- Belly plate of a small quadcopter's body. Four arms lie against its inner face.
- Datum: body centre, x to the nose.
- Arm screws, heads outside: M3 at (±6, ±5.4), M2.5 at (±13.74, ±16.46).
- Posts inside, 6 mm hexagon, M3 screws: (-63.5, ±11), (-22.3, ±13.7), (54.5, ±12.5).
- Two upright side plates enter from inside, with tabs 4 × 2 mm and 1.9 mm long, at x = 26.7 and 45.7, y = ±12.
- Rear board: M2 screws on any square from 20 to 25.5 mm, centred on (-42.3, 0).
- Propeller discs of 76.2 mm turn about (±42.1, ±57.0); stay 2 mm clear. Length at most 160 mm.
- Load: 5 N of thrust per arm, 49.5 mm beyond its outer screw.
- Damp grass; must not conduct; every gram counts.
- 300 a year.

The thrust is a small load here. Each arm's moment of 5 × 49.5 = 248 N·mm becomes 248/13.5 = 18 N at the inner screw and 23 N at the outer one. A 2 mm sheet is enough, and phenolic laminate is light and doesn't conduct. Routing gives the outline and all the holes without tooling. The laminate takes up water at cut edges, which swells it and spoils its insulation, so the routed plate is varnished all over, edges and holes included.

The plate is 32 mm wide along the bays, 2.9 mm clear of the discs. It swells into four lobes, 43 mm across, where the outer arm screws need material; 2.7 mm remains beside each hole. Overall length is 134.7 mm.

Four diagonal slots, 2.2 mm wide, take every rear board pattern in the range. The tab slots are 4.25 × 2.25 mm. A router leaves round corners, so each corner has a 1.1 mm relief, and a 0.4 mm lead-in on the inner face guides the tabs. Windows between the fixings save mass, and their edges and the outline are chamfered 0.4 mm on both faces.

The model, in FreeCAD:

```python
"""Bottom plate, drawn belly up: its inner face is z = 0."""

import math
import FreeCAD as App
import Part
from FreeCAD import Vector

PLATE_T = 2
PLATE_CHAMFER = 0.4  # outlines and windows
LEAD_IN = 0.3
M2_CLEAR = 2.2
M2_5_CLEAR = 2.7
M3_CLEAR = 3.2
REAR_POST = (-63.5, 11)
MIDDLE_POST = (-22.3, 13.7)
FRONT_POST = (54.5, 12.5)
INNER_SCREW = (6, 5.4)
ARM_ANGLE = 55
SCREW_SPAN = 13.5
ARM_COS, ARM_SIN = math.cos(math.radians(ARM_ANGLE)), math.sin(math.radians(ARM_ANGLE))
OUTER_SCREW = (INNER_SCREW[0] + SCREW_SPAN * ARM_COS, INNER_SCREW[1] + SCREW_SPAN * ARM_SIN)
STACK_PITCH = 20
WIDE_STACK_PITCH = 25.5
REAR_STACK_X = -42.3
CAMERA_PLATE_Y = 12  # middle of each upright side plate; 22 mm is free between the two
TABS_X = (26.7, 45.7)  # middles of the side plates' tabs
TAB_W = 4
TAB_PLAY = 0.25  # 0.19 once varnished, with room for the sheet's thickness to vary
SLOT_RELIEF_D = 1.1
SLOT_RELIEF_IN = (0.3, 0.1)  # from a slot's corner to the centre of its relief
SLOT_LEAD_R = 0.6  # corners at the foot of a slot's lead-in
BOTTOM_HALF = [
    (-74.3, 0, 4), (-66.3, 14.6, 3), (-60, 15, 4), (-56, 17.2, 3), (-50, 16, 20),
    (-24.5, 16, 18), (-14.5, 22.3, 4), (0, 10.6, 12.5), (14.5, 22.3, 4), (23.5, 16, 18),
    (57, 16, 3), (61.3, 7.5, 4), (58.3, 0, 8),
]
TAIL_WINDOW_HALF = [(-66.9, 0, 1.5), (-61.8, 6.2, 2), (-53.5, 6.2, 1.5), (-50.1, 0, 2)]
REAR_KITE_HALF = [(-36, 0, 1.5), (-28.5, 7.1, 3), (-8.9, 1.1, 1.3)]
FRONT_KITE_HALF = [(8.4, 1.1, 1.3), (24.9, 6.2, 2), (31.2, 0, 1.5)]
NOSE_WINDOW_HALF = [(43.6, 0, 2), (48.6, 7.1, 1.5), (54.2, 0, 1.5)]
REAR_SIDE_WINDOW = [(-49, 5.9, 1.5), (-45.8, 2.7, 1.5), (-39, 2.7, 1.5), (-35.8, 6.2, 1.5), (-39, 9.4, 1.5), (-46.2, 9.4, 1.5)]
FRONT_SIDE_WINDOW = [(30.6, 6.6, 1.5), (33.8, 2.6, 1.5), (40.6, 2.6, 1.5), (43, 7.2, 1.5), (39.8, 9.2, 1.5), (32.6, 9.2, 1.5)]
WAIST_WINDOW = [(-4.2, 11.2, 0.8), (0, 6.6, 0.8), (4.2, 11.2, 0.8)]


def across(points):
    """The same points on the other side of the X axis."""
    return [(x, -y, *rest) for x, y, *rest in points]


def behind(points):
    """The same points on the other side of the Y axis."""
    return [(-x, y, *rest) for x, y, *rest in points]


def whole(half):
    """A closed run of corners from its half."""
    return half + [c for c in reversed(across(half)) if c[1]]


def pair(*points):
    return [p for x, y in points for p in ((x, y), (x, -y))]


def four(point):
    return pair(point, *behind([point]))


def profile(corners):
    """A face through corners, each rounded by its own radius."""
    rounds = []
    for before, (x, y, radius), after in zip(corners[-1:] + corners[:-1], corners, corners[1:] + corners[:1]):
        corner = Vector(x, y, 0)
        back = (Vector(before[0], before[1], 0) - corner).normalize()
        ahead = (Vector(after[0], after[1], 0) - corner).normalize()
        half_angle = back.getAngle(ahead) / 2
        reach = radius / math.tan(half_angle)
        middle = corner + (back + ahead).normalize() * (radius / math.sin(half_angle) - radius)
        rounds.append((corner + back * reach, middle, corner + ahead * reach))
    edges = []
    for points, following in zip(rounds, rounds[1:] + rounds[:1]):
        edges.append(Part.Arc(*points).toShape())
        edges.append(Part.LineSegment(points[2], following[0]).toShape())
    return Part.Face(Part.Wire(edges))


def all_rims(part):
    """All edges of a flat piece's two faces, those of its windows included."""
    return [e for e in part.Edges if abs(e.CenterOfMass.z - PLATE_T / 2) > PLATE_T / 4]


def tab_slots(corner_r):
    u, v = (TAB_W + TAB_PLAY) / 2, (PLATE_T + TAB_PLAY) / 2
    return [
        profile([(x + a, y + b, corner_r) for a, b in ((-u, -v), (u, -v), (u, v), (-u, v))])
        for x, y in TAB_PLACES
    ]


def rear_stack_slots():
    r = M2_CLEAR / 2
    near = REAR_STACK_X + STACK_PITCH / 2 * math.sqrt(2)
    far = REAR_STACK_X + WIDE_STACK_PITCH / 2 * math.sqrt(2)
    slot = Part.Face(Part.Wire([
        Part.LineSegment(Vector(near, -r, 0), Vector(far, -r, 0)).toShape(),
        Part.Arc(Vector(far, -r, 0), Vector(far + r, 0, 0), Vector(far, r, 0)).toShape(),
        Part.LineSegment(Vector(far, r, 0), Vector(near, r, 0)).toShape(),
        Part.Arc(Vector(near, r, 0), Vector(near - r, 0, 0), Vector(near, -r, 0)).toShape(),
    ]))
    return [slot.rotated(Vector(REAR_STACK_X, 0, 0), Vector(0, 0, 1), angle) for angle in (45, 135, 225, 315)]


BOTTOM_WINDOWS = [
    *map(whole, (TAIL_WINDOW_HALF, REAR_KITE_HALF, FRONT_KITE_HALF, NOSE_WINDOW_HALF)),
    *[w for side in (REAR_SIDE_WINDOW, FRONT_SIDE_WINDOW, WAIST_WINDOW) for w in (side, across(side))],
]
RED_POSTS = pair(REAR_POST, MIDDLE_POST)
BLACK_POSTS = pair(FRONT_POST)
POSTS = RED_POSTS + BLACK_POSTS
BOTTOM_SEATS = [(M3_CLEAR, POSTS + four(INNER_SCREW)), (M2_5_CLEAR, four(OUTER_SCREW))]
TAB_PLACES = pair(*[(x, CAMERA_PLATE_Y) for x in TABS_X])
SLOT_RELIEF_AT = ((TAB_W + TAB_PLAY) / 2 - SLOT_RELIEF_IN[0], (PLATE_T + TAB_PLAY) / 2 - SLOT_RELIEF_IN[1])
SLOT_RELIEFS = [(x + u, y + v) for x, y in TAB_PLACES for u, v in four(SLOT_RELIEF_AT)]

thickness = Vector(0, 0, PLATE_T)
plate = profile(whole(BOTTOM_HALF)).extrude(thickness)
plate = plate.cut([profile(window).extrude(thickness) for window in BOTTOM_WINDOWS])
plate = plate.makeChamfer(PLATE_CHAMFER, all_rims(plate))
plate = plate.cut([slot.extrude(thickness) for slot in rear_stack_slots() + tab_slots(SLOT_LEAD_R)])
slot_rims = [
    e for e in plate.Edges
    if abs(e.CenterOfMass.z) < 0.001
    and any(abs(e.CenterOfMass.x - x) < TAB_W and abs(e.CenterOfMass.y - y) < PLATE_T for x, y in TAB_PLACES)
]
plate = plate.makeChamfer(PLATE_CHAMFER, slot_rims)  # lead-in on the bay side
plate = plate.cut([Part.makeCylinder(SLOT_RELIEF_D / 2, PLATE_T, Vector(x, y, 0)) for x, y in SLOT_RELIEFS])
for d, places in BOTTOM_SEATS:
    sink_r = d / 2 + LEAD_IN
    plate = plate.cut([Part.makeCylinder(d / 2, PLATE_T, Vector(x, y, 0)) for x, y in places])
    plate = plate.cut([Part.makeCone(0, sink_r, sink_r, Vector(x, y, PLATE_T - sink_r)) for x, y in places])

result = plate
Part.show(result)
```
